A small robot needs 400 upper arms a year, each joining a shoulder axis to a parallel elbow axis 262 mm above it; sizes are in mm from the shoulder axis at mid-width, x forward, y left, z towards the elbow. At the shoulder, between cheeks 128 apart that reach 78 round the axis, and over a saddle 74 below it, sit a reducer's output at y 30 (85 pilot, sixteen M4 on 77, and a 47 by 7 input bearing let into the arm) and, at y −62, a 90 by 10 bearing and a stop dog; at the elbow, a 90 reducer seats at y 58 (twelve M3 on 84) and a stub shaft at y −58 (90 spigot, six M3 on 96, and on the same circle two 3 mm dowels, reamed through flange and arm together once the shaft is aligned), with a 100 wide elbow swinging between them. A 60 square motor, 101 long, lies across at x −67, z 128 with its plate at y 79, cables pass inside, both sides must open for service, and the drives put up to 157 N·m on the shoulder and 74 on the elbow. The arm swings from 60 degrees behind upright to 130 in front of it.

Everything but the two joints is a question of where the motor goes. It is 101 mm long and lies behind the line between the axes, so the arm becomes a curved box with a hump on its back. The hump costs some backward travel.

A hollow shape with a fork at one end and a barrel at the other suits A356 cast in sand, with 4.5 mm walls. One core makes the hollow and a second the fork's slot, which cannot draw from a mould parted at mid-width. The barrel is 124 mm wide between cheeks 128 apart, which leaves 2 mm a side. The fork opens to 103 mm round the 100 mm elbow.

The wall that the shoulder's reducer drives is 10 mm thick. At 157 N·m each of its sixteen screws passes 157 / (16 × 0.0385) = 255 N, which friction between the wall and the reducer can carry: an M4 screw of class 8.8 clamps with about 4 kN, good for 600 N at a friction of 0.15. The 90 mm bearing's seat is bored 0.02 mm tight, and the 47 mm input bearing slides into its own.

Two cast bridges carry the motor plate. Both sides end in flat rims at y ±86, where covers close the belt and cable rooms.

The part in FreeCAD (millimetres):

```python
"""Upper arm. J2 is the shoulder axis, J3 the elbow axis."""

import math
import FreeCAD as App
import Part
from FreeCAD import Vector


def pos(x, y, z):
    return App.Placement(Vector(x, y, z), App.Rotation())


def turn(angle, axis=Vector(0, 0, 1)):
    return App.Placement(Vector(0, 0, 0), App.Rotation(axis, angle))


ARM = 262
LEFT = turn(-90, Vector(1, 0, 0))
RIGHT = turn(90, Vector(1, 0, 0))
DOWN = turn(180, Vector(1, 0, 0))
WALL, STOCK, LAND = 4.5, 2, 5.5  # cast wall, machining stock, land under a cover
CORD = 1
LEAD = 0.5
PILOT = 1.5
GAP = 1.5
TIGHT = 0.02
PITCH = {3: 0.5, 4: 0.7}
CLEAR = {3: 3.4, 4: 4.5}
HEAD = {3: 5.5, 4: 7}  # ISO 4762
GEAR20 = dict(d=90, ring_pcd=84, ring_n=12, m=3, ring=19.5, length=29, hub=70)
GEAR25 = dict(d=110, m=4, hub=85, pcd=77, n=16, race=47, wall=10)
INPUT_RACE = 7
BEARINGS = {70: (90, 10)}  # journal: race, width
J2_FACE = 30
J3_FACE = 48.5
J2 = dict(gear=GEAR25, moving=pos(0, J2_FACE, 0) * LEFT)
J3 = dict(gear=GEAR20, fixed=pos(0, J3_FACE, ARM) * LEFT, heading=116.5, centres=150, face=30.5,
          bolts=((-40, 18), (-40, -18), (40, 18), (40, -18)))
STUB2 = dict(side=62, journal=70, m=4, square=0, zero=(51, 145), stop=dict(bolts=50, peg=6))
STUB3 = dict(side=50, seat=58, spigot=90, pcd=96, n=6, m=3, flange=102)
SETTING_PIN = 3
PEG_LONG = 7
CHEEK_R = 78
BARREL_R, ARM_SIDE, ARM_BULGE, CROTCH = 68, 86, 7.5, 97
KIDNEY = ((184, 66, -213), (0, ARM, 55), (371, 9, 500), (-80, 96, 43.5))
ARM_OUTLINE = (*KIDNEY, (0, 0, BARREL_R - ARM_BULGE), (9, 100, -36))
ARM_FLARE = (-77, 99, 54)
ARM_RELIEF = ((0, 0, CHEEK_R + 2), (-30, -5, 64), (10, 10, 76))  # room for the cheek's head, and for its flanks at both ends of J2's travel
KIDNEY_SCREWS = ((-29.5, 117), (21, 210), (-58, 260), (-104, 150), (-88, 58))


def put(place, shape):
    return shape.transformed(place.toMatrix())


def tangents(circles, inset=0):
    """For each circle of a chain: centre, radius, and the bearings at which the outline meets and leaves it."""
    leave = []
    for (x0, y0, r0), (x1, y1, r1) in zip(circles, (*circles[1:], circles[0])):
        leave.append(math.atan2(y1 - y0, x1 - x0) - math.acos((r0 - r1) / math.hypot(x1 - x0, y1 - y0)))
    chain = []
    for (x, y, r), start, end in zip(circles, (leave[-1], *leave), leave):
        sweep = (end - start) % math.tau if r > 0 else -((start - end) % math.tau)
        chain.append((Vector(x, y, 0), r - inset, start, start + sweep))
    return chain


def outline(shape, inset=0):
    """The closed wire of an outline, moved inward by inset."""
    arcs = [[c + Vector(math.cos(a), math.sin(a), 0) * r for a in (a0, (a0 + a1) / 2, a1)]
            for c, r, a0, a1 in tangents(shape, inset)]
    edges = []
    for arc, after in zip(arcs, arcs[1:] + arcs[:1]):
        edges += [Part.Arc(*arc).toShape(), Part.makeLine(arc[2], after[0])]
    return Part.Wire(edges)


def oblong(width, height, radius, x=0, y=0):
    a, b = width / 2 - radius, height / 2 - radius
    return (x + a, y + b, radius), (x - a, y + b, radius), (x - a, y - b, radius), (x + a, y - b, radius)


def crowned(shape, *rows):
    """A side outline lofted across the link, through rows of (y, inset), on both sides of the parting plane y = 0, where the first row lies."""
    rows = [(-y, inset) for y, inset in rows[:0:-1]] + list(rows)
    return Part.makeLoft([put(pos(0, y, 0) * RIGHT, outline(shape, inset)) for y, inset in rows], True)


def prism(shape, y0, y1, inset=0):
    return Part.Face(put(pos(0, y0, 0) * RIGHT, outline(shape, inset))).extrude(Vector(0, y1 - y0, 0))


def up(place, z):
    return place * pos(0, 0, z)


def rod(place, d, z0, z1):
    return put(up(place, min(z0, z1)), Part.makeCylinder(d / 2, abs(z1 - z0)))


def across(x, z, d, y0, y1):
    return rod(pos(x, 0, z) * LEFT, d, y0, y1)


def spun(*profile):
    """A solid of revolution about z through (radius, z)."""
    points = [Vector(r, 0, z) for r, z in profile]
    return Part.Face(Part.makePolygon(points + points[:1])).revolve(Vector(0, 0, 0), Vector(0, 0, 1), 360)


def circle_of(place, pcd, count, phase=0.5):
    return [place * turn(360 * (k + phase) / count) * pos(pcd / 2, 0, 0) for k in range(count)]


def flank(x, y, z):
    """A place on a link's side, looking outward."""
    return pos(x, y, z) * (LEFT if y > 0 else RIGHT)


def cuts(kind, places, d, depth):
    return [(kind, place, d, depth) for place in places]


def pilot_drill(kind, d, depth):
    """Size and full depth of the drill that makes a hole, or goes before its tap or reamer."""
    if kind == "tap":
        return d - PITCH[d], depth + 2 * PITCH[d]
    return (round(d - 0.2, 1), depth + 1) if kind == "ream" else (d, depth)


def cutter(kind, d, depth):
    """A tool that cuts down from z = 0. For a pocket, d is its outline; for a track, its mean diameter."""
    if kind == "face":
        return Part.makeBox(d, d, depth, Vector(-d / 2, -d / 2, 0))
    if kind == "pocket":
        return Part.Face(outline(d)).extrude(Vector(0, 0, -depth))
    if kind == "track":
        inner, outer = [Part.makeCylinder((d + wide) / 2, depth, Vector(0, 0, -depth)) for wide in (-1.5 * CORD, 1.5 * CORD)]
        return outer.cut(inner)
    r = d / 2
    if kind == "recess":
        return Part.makeCylinder(r, depth, Vector(0, 0, -depth))
    if kind == "seat":
        return spun((0, 0), (0, -depth), (r, -depth), (r, -LEAD), (r + LEAD, 0))
    drill, deep = pilot_drill(kind, d, depth)
    step = [(drill / 2, -deep), (drill / 2, -depth)] if drill < d else []
    return spun((0, 0), (0, -deep - drill / 2 * math.tan(math.radians(20))), *step, (r, -depth), (r, 0))


def machine(part, features):
    """Takes the features out of a part: faces and bores one by one, then the holes."""
    holes = []
    for kind, place, d, depth in features:
        tool = put(place, cutter(kind, d, depth))
        if kind in ("hole", "tap", "ream"):
            holes.append(tool)
        else:
            part = part.cut(tool)
    return part.cut(holes)


def o_ring_groove(place, bore):
    """In a face: the cord is squeezed by a quarter and fills 70%."""
    return "track", place, bore + CORD, 0.75 * CORD


def grease_ring(gear):
    """The bore of the O-ring under a circular spline, between its teeth and its screws."""
    return gear["pcd"] - 2 * gear["m"] - 1


def ring_bolts(place, gear, z):
    return circle_of(up(place, z), gear["ring_pcd"], gear["ring_n"])


def hub_bolts(place, gear, z):
    return circle_of(up(place, z), gear["pcd"], gear["n"])


def plate_seat(drive):
    """The middle of the face that a motor plate lies on, looking at the plate."""
    return drive["fixed"] * turn(drive["heading"]) * pos(drive["centres"], 0, drive["face"])


def plate_bolts(drive):
    return [plate_seat(drive) * pos(x, y, 0) for x, y in drive["bolts"]]


def stub_place(stub, x=0, z=0):
    return flank(x, -stub["seat"], z)


def dog_peg(stop):
    return pos(stop["bolts"] + 1, 0, 0)


def dog_bolts(stop):
    return [turn(angle) * pos(stop["bolts"], 0, 0) for angle in (-9, 9)]


def stub_dowels(place, stub):
    return circle_of(place, stub["pcd"], 2, 0)


def setting_hole(stub):
    return turn(stub["zero"][1]) * pos(stub["zero"][0], 0, 0)


def output_cuts(drive):
    """The wall that a circular spline drives: pilot, sliding seat of the input bearing (H7), O-ring and bolt circle."""
    g, at = drive["gear"], drive["moving"]
    return [("seat", up(at, PILOT), g["hub"], PILOT), ("seat", at, g["race"], INPUT_RACE), o_ring_groove(at, grease_ring(g)),
            ("recess", up(at, -INPUT_RACE), g["race"] - 4, g["wall"] - INPUT_RACE + STOCK + 1),
            *cuts("hole", hub_bolts(at, g, 0), CLEAR[g["m"]], g["wall"] + STOCK + 1),
            ("recess", up(at, -g["wall"] - STOCK - 1) * DOWN, g["pcd"] + HEAD[g["m"]] + 0.5, STOCK + 1)]


def ledge_cuts(drive, deep):
    """The ledge that a reducer's outer ring is bolted to."""
    g, at = drive["gear"], drive["fixed"]
    ledge = g["length"] - g["ring"]
    return [("seat", up(at, ledge + deep), g["d"], deep),
            ("recess", up(at, ledge), g["hub"] + 3, ledge - PILOT - GAP + 1),
            *cuts("tap", ring_bolts(at, g, ledge), g["m"], ledge - PILOT)]


def stub_cuts(stub, x=0, z=0):
    """The seat of a stub shaft in the outer link."""
    at, thick = stub_place(stub, x, z), stub["seat"] - stub["side"]
    return [("recess", up(at, STOCK + 1), stub["flange"] + 1, STOCK + 1),
            ("seat", at, stub["spigot"], thick),
            *cuts("tap", circle_of(at, stub["pcd"], stub["n"]), stub["m"], thick),
            *cuts("ream", stub_dowels(at, stub), stub["m"], thick - 1)]


def race_cuts(stub):
    """The tight seat (N7) of a support bearing in the inner link, and the holes for the setting pin and the dog."""
    at, (race, wide), stop = flank(0, -stub["side"], 0), BEARINGS[stub["journal"]], stub["stop"]
    return [("seat", at, race - TIGHT, wide), ("recess", up(at, -wide), race - 2, 4),
            ("ream", at * turn(-stub["square"]) * setting_hole(stub), SETTING_PIN, 5),
            ("ream", at * dog_peg(stop), stop["peg"], PEG_LONG + 1),
            *cuts("tap", [at * p for p in dog_bolts(stop)], stub["m"], 14.5)]


def cover_bolts(screws, y):
    return [flank(x, y, z) for x, z in screws]


def rim_cuts(screws, y):
    features = []
    for side in (y, -y):
        features += [("face", flank(0, side, 0), 900, 40), *cuts("tap", cover_bolts(screws, side), 3, 8)]
    return features


def cover_bosses(screws, y0, y1):
    return [across(x, z, 10, side * y0, side * y1) for x, z in screws for side in (1, -1)]


TIE_HOLES = ((8, 6), (8, -6))
ARM_TIES = [flank(-80, -32, 88) * turn(180), flank(-24, -STUB3["seat"], 189) * turn(-26.5)]
PLUG_PAD = ARM_TIES[1] * pos(-14, 0, 0) * turn(180)


def tie_bolts(place):
    return [place * pos(x, y, 0) for x, y in TIE_HOLES]


def tie_pad(place, reach=16, under=6):
    pad = Part.Face(outline(oblong(reach + 1, 26, 4, reach / 2 + 0.5))).extrude(Vector(0, 0, under + STOCK))
    return put(up(place, -under), pad)


def tie_cuts(place):
    return [("pocket", up(place, STOCK + 1), oblong(24, 28, 5.5, 6), STOCK + 1), *cuts("tap", tie_bolts(place), 3, 8)]


ARM_CROWN = ((0, -ARM_BULGE), (ARM_SIDE + STOCK, -0.3))
ARM_EARTH = ARM_TIES[0] * pos(26, 0, 0)


def arm_waist(side, grow):
    """What is left away beside the barrel: the shoulder's cheek lies there, and the arm flares out from it to the cover."""
    x, z, r = ARM_FLARE
    low, high = -side * (STUB2["side"] + 1 - grow), -side * (ARM_SIDE + 7)
    slope = Part.Face(Part.makePolygon([Vector(r + 24 - grow, 0, low), Vector(r - 4 - 1.4 * grow, 0, high), Vector(r + 60, 0, high),
                                        Vector(r + 60, 0, low), Vector(r + 24 - grow, 0, low)]))
    return put(pos(x, 0, z) * RIGHT * turn(178), slope.revolve(Vector(0, 0, 0), Vector(0, 0, 1), 184))


def elbow_gap(grow):
    gap = ((0, ARM, CROTCH), (110, ARM - 20, 60), (110, ARM + 120, 20), (-140, ARM + 120, 20), (-140, ARM + 30, 20))
    return prism(gap, -STUB3["side"] - GAP - grow, STUB3["side"] + GAP + grow, -grow)


def lies_on(edge, solid):
    """Whether the middle of an edge lies on the surface of a solid."""
    middle = Part.Vertex(edge.valueAt((edge.FirstParameter + edge.LastParameter) / 2))
    return middle.distToShape(solid.Shells[0])[0] < 0.01


def arm_skin():
    body, gap = crowned(ARM_OUTLINE, *ARM_CROWN), elbow_gap(0)
    skin = body.cut(gap)
    # the edges where the gap breaks through the outside of the arm
    skin = skin.makeFillet(3, [e for e in skin.Edges if lies_on(e, body) and lies_on(e, gap)])
    for side in (1, -1):
        skin = skin.cut(arm_waist(side, 0))
        relief = [put(flank(x, side * STUB2["side"], z), Part.makeCone(r, r + 1, 30)) for x, z, r in ARM_RELIEF]
        skin = skin.cut(relief[0].multiFuse(relief[1:]).removeSplitter())
    # the barrel's rims
    rims = [e for e in skin.Edges if isinstance(e.Curve, Part.BSplineCurve)
            and abs(abs(e.CenterOfMass.y) - STUB2["side"]) < 0.01]
    return skin.makeFillet(4, rims)


def arm_room():
    room = crowned(ARM_OUTLINE, *[(min(y, ARM_SIDE - 4), inset + WALL) for y, inset in ARM_CROWN])
    for side in (1, -1):
        room = room.cut(arm_waist(side, WALL))
        room = room.cut([across(x, z, 2 * (r + WALL) + 1, side * (STUB2["side"] - WALL), side * 100) for x, z, r in ARM_RELIEF])
        room = room.fuse(prism(KIDNEY, side * 70, side * (ARM_SIDE + 6), LAND))
    room = room.cut(elbow_gap(WALL))
    room = room.cut([across(0, 0, 150, J2_FACE - 6, J2_FACE),
                     rod(J2["moving"], GEAR25["hub"] + 9, -GEAR25["wall"] - STOCK, PILOT + STOCK),
                     across(0, 0, 115, -STUB2["side"], 13 - STUB2["side"])])
    room = room.cut([across(0, ARM, 110, 50, J3_FACE + 13.5), across(0, ARM, 110, -50, -STUB3["seat"] - STOCK)])
    room = room.cut(cover_bosses(KIDNEY_SCREWS, ARM_SIDE - 13, ARM_SIDE + 8))
    # two bridges carry the J3 motor
    room = room.cut([put(plate_seat(J3) * pos(x, 0, -2.5), Part.makeBox(16, 130, 9, Vector(-8, -65, -4.5))) for x in (-41, 41)])
    room = room.cut([tie_pad(ARM_TIES[0], 44), tie_pad(ARM_TIES[1]), tie_pad(PLUG_PAD)])
    room = room.fuse(across(0, ARM, STUB3["flange"] + 2, -STUB3["seat"] - STOCK, -ARM_SIDE - 6))
    room = room.fuse([across(0, 0, GEAR25["d"] + 8, J2_FACE + 8, 70), across(0, 0, GEAR25["race"] - 8, 0, 50), across(0, 0, 84, -70, -40),
                      across(0, ARM, GEAR20["hub"] - 1, 45, 70), across(0, ARM, STUB3["spigot"] - 2 * STOCK, -70, -45)])
    return room.removeSplitter()


ARM_CUTS = [
    *rim_cuts(KIDNEY_SCREWS, ARM_SIDE), ("recess", up(J2["moving"], PILOT + STOCK + 1), GEAR25["hub"] + 12, STOCK + 1),
    *race_cuts(STUB2), *output_cuts(J2),
    *ledge_cuts(J3, 4), *stub_cuts(STUB3, 0, ARM), *tie_cuts(ARM_TIES[0]), *tie_cuts(ARM_TIES[1]), *tie_cuts(PLUG_PAD),
    ("pocket", up(ARM_EARTH, STOCK + 1), oblong(24, 27, 5.5, -5, -6.5), STOCK + 1), ("tap", ARM_EARTH, 4, 8.5),
    ("pocket", up(plate_seat(J3), STOCK + 1), ((45, 20, 6), (30, 27, 6), (-30, 27, 6), (-45, 20, 6),
                                               (-45, -20, 6), (-30, -27, 6), (30, -27, 6), (45, -20, 6)), STOCK + 1),
    *cuts("tap", plate_bolts(J3), 4, 8.5)]


def make_upper_arm():
    return machine(arm_skin().cut(arm_room()), ARM_CUTS).removeSplitter()


result = make_upper_arm()
Part.show(result)
```
